- The part holds a side-on photomultiplier in the dark, over a monochromator's exit port in a benchtop fluorescence instrument. Stray room light would swamp the signal.
- Datum: centre of the 25 mm port in a flat, milled, vertical wall. x runs right, y out of the wall, z up.
- Beam: crosses the wall at x 5.8, level, leaning 22.8 degrees to the right.
- Tube: vertical axis at x 14.5, y 20. It is 28.5 mm in diameter, 32 mm over the top 18 mm, and hangs 80 mm below its socket.
- Socket: a 3 mm flange resting at z 49, with M3 screws at x -2.5, y 34.5 and x 31.5, y 5.5.
- Wall threads: M4 at x -8.5, z -20 and z 32.
- Room: a motor plate ends at x -22.5; a solenoid below reaches z -37.5.
- Tube and socket weigh 130 g.
- 600 a year.

The tube needs a deep, dark pocket with one opening towards the slanting beam. I mill it from 55 x 40 mm aluminium bar, 85 mm long, and anodise it black.

- **Bore:** 33 mm, which clears the tube's 32 mm top by 0.5 mm all round. It stops 3 mm above the underside, so only the socket has to close it.
- **Window:** 16 mm, centred 7.5 mm right of the port, because the beam has moved that way by the time it reaches the bore.
- **Joint:** an O-ring of 2 mm cord lies in a groove 1.5 mm deep and is squeezed by a quarter. Its 32 mm inside diameter surrounds both port and window, so its centre sits between theirs. The groove leaves 2 mm of metal over the bore.
- **Wall screws:** both pass left of the bore, where the block is 16.5 mm thick, and outside the O-ring, so their holes leak no light.
- **Socket screws:** they sit in opposite corners, since the walls before and behind the bore are only 3.5 mm thick.

The model, in OpenSCAD:

```openscad
// Detector housing.
// The origin is the monochromator's: the port's centre lies at x 83.5, y -212, z 72.
// Here y runs into the wall, not out of it; the "tub face" is the wall's milled outer face.

$fn = 96;

AXIS = 72;
TUB_FACE = -212;
PMT_AT = [98, -232];
PMT_BLOCK = [65, 120];
PMT_Z = [36, 121];
PMT_WINDOW = 91;
PMT_SEAL = [86, AXIS];  // x and z on the tub face
O_RING = [32, 2];       // bore and cord
O_GROOVE = [2.7, 1.5];  // width and depth
PMT_SCREWS = [[75, 52], [75, 104]];
SOCKET_SCREWS = [[81, -246.5], [115, -217.5]];

eps = 0.01;
front = 2 * PMT_AT[1] - TUB_FACE;
bore = O_RING[0];
width = O_GROOVE[0];
depth = O_GROOVE[1];

// Places children at [x, z] on the tub face, with their z axis into the block.
module on_tub_face(p) {
    translate([p[0], TUB_FACE, p[1]]) rotate([90, 0, 0]) children();
}

// A hole along z from the origin, open at its start.
module hole(d, length) {
    translate([0, 0, -eps]) cylinder(d = d, h = length + eps);
}

module ring(outer, inner, height) {
    translate([0, 0, -eps])
        linear_extrude(height + eps)
            difference() {
                circle(d = outer);
                circle(d = inner);
            }
}

difference() {
    translate([PMT_BLOCK[0], front, PMT_Z[0]])
        cube([PMT_BLOCK[1] - PMT_BLOCK[0], TUB_FACE - front, PMT_Z[1] - PMT_Z[0]]);

    translate([PMT_AT[0], PMT_AT[1], PMT_Z[0] + 3]) cylinder(d = 33, h = 90);

    on_tub_face([PMT_WINDOW, AXIS]) hole(16, 18);

    // an O-ring 32 x 2 round port and window keeps light out of the joint
    on_tub_face(PMT_SEAL) ring(bore + 2 * width, bore, depth);

    for (p = PMT_SCREWS)
        on_tub_face(p) hole(4.5, TUB_FACE - front + eps);

    for (p = SOCKET_SCREWS)
        translate([p[0], p[1], PMT_Z[1]]) mirror([0, 0, 1]) hole(3, 8);
}
```
